This rod joins an air piston to a sliding yoke that has its own guides, so it must push and pull without forcing the yoke sideways. Heights are from the floor of the yoke's T-slot, with the slide retracted.

- T-slot: 16.8 mm wide up to 6.1 mm, then 11.6 mm wide up to 12.1 mm, open to one side.
- Seal for a 16 mm rod from 26 mm up, with lips 15 mm across when free; the rod is pushed through it from below. Above it is a bush of 16 H7.
- Piston: a 16 mm socket with its floor at 97.1 mm. An O-ring 9 x 1.5 mm, in a 12.4 mm recess in that floor, seals on the rod's end. An M8 screw reaches 14.5 mm into the rod at 12 N m, and the rod must be held meanwhile.
- Travel 40 mm downward. Push 1,858 N, pull 1,738 N.
- 1,200 a year, greased.

The rod needs a hard, smooth running surface and a loose hook at one end. It is C45, turned half from each end, ground to 15.94 mm and hard chromed 15 µm thick. The finished 15.97 mm runs with 0.03 mm of clearance in the bush.

The lower end is a knob 6 mm high on a 10 mm neck. It has 0.1 mm of end play and about 0.4 mm of side float in the slot. The pull gives 22 MPa in the neck, whose corners have 0.4 mm fillets. The neck is 7 mm long, so the shoulder clears the yoke.

The length is 97 mm. The upper end tapers to 14.8 mm over 1.5 mm, small enough to enter the seal's 15 mm lips. Its M8 thread is 18 mm deep. The flat face round the thread reaches from 8.6 to 14.8 mm across, so it covers the O-ring.

Two flats, 13 mm across, take a spanner. They end 24 mm from the knob's end, so they stay below the seal even when retracted.

The model, in build123d:

```python
"""Piston rod. z = 0 is the knob's end, 0.1 mm above the floor of the yoke's T-slot; the piston's end is up."""

import math
from collections import namedtuple
from build123d import *

Blind = namedtuple("Blind", "d depth core drilled")  # a tapped or reamed hole over its drilled core
UP = (Align.CENTER, Align.CENTER, Align.MIN)
POINT = 140  # drill point
LEAD = 0.3  # chamfer at the mouth of a hole
EDGE = 0.4  # broken edges
STROKE = 40
HOUSING_L = 166
PLATE_L = 10
FRONT_CAP_L = 26
ROD_OUT = 86
NOSE_Z = ROD_OUT  # front face of the housing
PLATE_Z = NOSE_Z + HOUSING_L
FRONT_CAP_Z = PLATE_Z + PLATE_L
TUBE_IN = 4
TUBE_Z = FRONT_CAP_Z + FRONT_CAP_L - TUBE_IN
CAP_SPIGOT_L = 2.5
PAD_L = 4
PAD_IN = 2.5
PAD_SEAT = CAP_SPIGOT_L - PAD_IN  # from the tube's end
PISTON_Z = TUBE_Z + PAD_SEAT + PAD_L + STROKE
PISTON_SOCKET = 5
F7, CHROME = 0.03, 0.015  # taken off shafts that run in bushes; thickness of the piston rod's plating
PISTON_ROD_D = 16
PISTON_ROD_GROUND = PISTON_ROD_D - F7 - 2 * CHROME
KNOB_L, NECK_D, NECK_L, NECK_R = 6, 10, 7, 0.4  # the knob on the rod's end hangs in the yoke's T-slot
SPANNER, SPANNER_Z, SPANNER_L = 13, KNOB_L + NECK_L + 2, 9
SEAL_LEAD_L, SEAL_LEAD = 1.5, 0.55  # lead-in for the rod seal's lips
END_THREAD = Blind(8, 18, 6.8, 22)  # M8 for the piston screw
YOKE_UP, YOKE_L = 136, 26  # retracted, from the housing's front face
YOKE_Z = NOSE_Z + YOKE_UP
T_LIP = 6
KNOB_PLAY = 0.1
T_FLOOR = YOKE_L - T_LIP - KNOB_L - KNOB_PLAY
PISTON_ROD_Z = YOKE_Z + T_FLOOR + KNOB_PLAY
PISTON_ROD_L = PISTON_Z + PISTON_SOCKET - PISTON_ROD_Z


def turned(*outline):
    """A solid of revolution about z from its half section (r, z)."""
    with BuildPart() as solid:
        with BuildSketch(Plane.XZ):
            Polygon(*outline, align=None)
        revolve(axis=Axis.Z)
    return solid.part


def point_of(d):
    return d / 2 / math.tan(math.radians(POINT / 2))


def blind(hole):
    """The room of a tapped or reamed hole, from z = 0 down."""
    r, core = hole.d / 2, hole.core / 2
    return turned((0, 0), (r + LEAD, 0), (r, -LEAD), (r, -hole.depth), (core, -hole.depth), (core, -hole.drilled), (0, -hole.drilled - point_of(hole.core)))


def top(z):
    return Plane.XY.offset(z)


r, neck, shoulder = PISTON_ROD_GROUND / 2, NECK_D / 2, KNOB_L + NECK_L
with BuildPart() as rod:
    add(turned((0, 0), (r - EDGE, 0), (r, EDGE), (r, KNOB_L), (neck, KNOB_L), (neck, shoulder), (r, shoulder),
               (r, PISTON_ROD_L - SEAL_LEAD_L), (r - SEAL_LEAD, PISTON_ROD_L), (0, PISTON_ROD_L)))
    fillet(rod.edges().filter_by(GeomType.CIRCLE).group_by(SortBy.RADIUS)[0], NECK_R)
    with Locations(top(PISTON_ROD_L)):
        add(blind(END_THREAD), mode=Mode.SUBTRACT)
    with Locations((0, 0, SPANNER_Z)), GridLocations(0, SPANNER + PISTON_ROD_D, 1, 2):
        Box(PISTON_ROD_D, PISTON_ROD_D, SPANNER_L, align=UP, mode=Mode.SUBTRACT)

result = rod.part
```
